One of these stands on each side of a racing drone's nose camera and holds it at the tilt the pilot sets, from 10 to 40 degrees up. The camera is 19 mm wide and has an M2 thread in each side, on its tilting axis. Measured from that axis, the lower deck's upper face is 15.4 mm below and the upper deck's underside 12.1 mm above. Both decks are 1.5 mm thick and have a slot 7.1 mm long and 1.7 mm wide, centred 6.5 mm aft of the axis. A bumper on the lower deck begins 3.4 mm ahead of it. Camera and lens guard weigh about 7 g and load the pair with less than 1 N in flight, but the nose takes knocks. Eighteen are needed a year.

Less than 1 N calls for little strength, so handling, knocks and a firm clamp on the camera decide the plate. I mill it from 1.5 mm 7075-T6 sheet, which fits the 1.7 mm slots.

It is 27.4 mm high between its shoulders, 0.1 mm less than the space between the decks. A tab 6 mm long at each end reaches 1.2 to 1.3 mm into a deck and stays below its outer face. The decks trap the plate, and it needs no screws of its own. Small round reliefs beside the tabs let the shoulders seat.

The camera's screw passes through a 2.2 mm hole, and its clamping friction holds the tilt. The front edge is straight, 3.2 mm ahead of the axis, so it clears the bumper. The back narrows at mid-height, and two windows of 7 x 6.5 mm take out weight above and below the screw.

The part in build123d (millimetres):

```python
"""Camera plate. Lies flat: x runs aft from the camera's pivot, y up."""

from build123d import *

PLATE_T = 1.5
MIDDLE_T = 2
ARM_T = 5.5
SOLE_T = 4
STANDOFF_L = 20
ARM_Z = SOLE_T
MIDDLE_Z = ARM_Z + ARM_T
DECK_Z = MIDDLE_Z + MIDDLE_T
TOP_Z = DECK_Z + STANDOFF_L
M2_CLEAR = 2.2
CAMERA_AT = (-67.5, 19.4)
SIDE_T = 1.5
SIDE_Y = (-70.7, -55)
SIDE_TAB = (-61, 6)  # middle, measured aft along the drone like SIDE_Y and the first value of CAMERA_AT; length
SIDE_WINDOW = (3.6, 7, 6.5)  # aft of the pivot, width, height


def outline(corners):
    """A face from corners (x, y, radius)."""
    with BuildSketch(mode=Mode.PRIVATE) as sketch:
        Polygon(*[c[:2] for c in corners], align=None)
        for x, y, radius in corners:
            if radius:
                fillet(sketch.vertices().sort_by_distance((x, y, 0))[0], radius)
    return sketch.sketch


front, back = (y - CAMERA_AT[0] for y in SIDE_Y)
low, high = ARM_Z - CAMERA_AT[1], TOP_Z - CAMERA_AT[1] - 0.1
tab_x, tab_l = SIDE_TAB[0] - CAMERA_AT[0], SIDE_TAB[1]
with BuildPart() as plate:
    with BuildSketch():
        add(outline([(front, low, 1), (back, low, 1), (back, low + 4, 3), (back - 5, 0, 10), (back, high - 4, 3), (back, high, 1), (front, high, 1)]))
        with Locations((tab_x, low), (tab_x, high)):
            RectangleRounded(tab_l, 2 * (PLATE_T - 0.2), 0.6)
        with Locations(*[(tab_x + side * (tab_l / 2 + 0.8), z) for side in (-1, 1) for z in (low, high)]):
            Circle(0.8, mode=Mode.SUBTRACT)  # reliefs, so that the shoulders seat
        with Locations((SIDE_WINDOW[0], low + 0.9 * SIDE_WINDOW[2]), (SIDE_WINDOW[0], high - 0.9 * SIDE_WINDOW[2])):
            RectangleRounded(*SIDE_WINDOW[1:], 2, mode=Mode.SUBTRACT)
    extrude(amount=SIDE_T)
    Hole(M2_CLEAR / 2)

result = plate.part
```
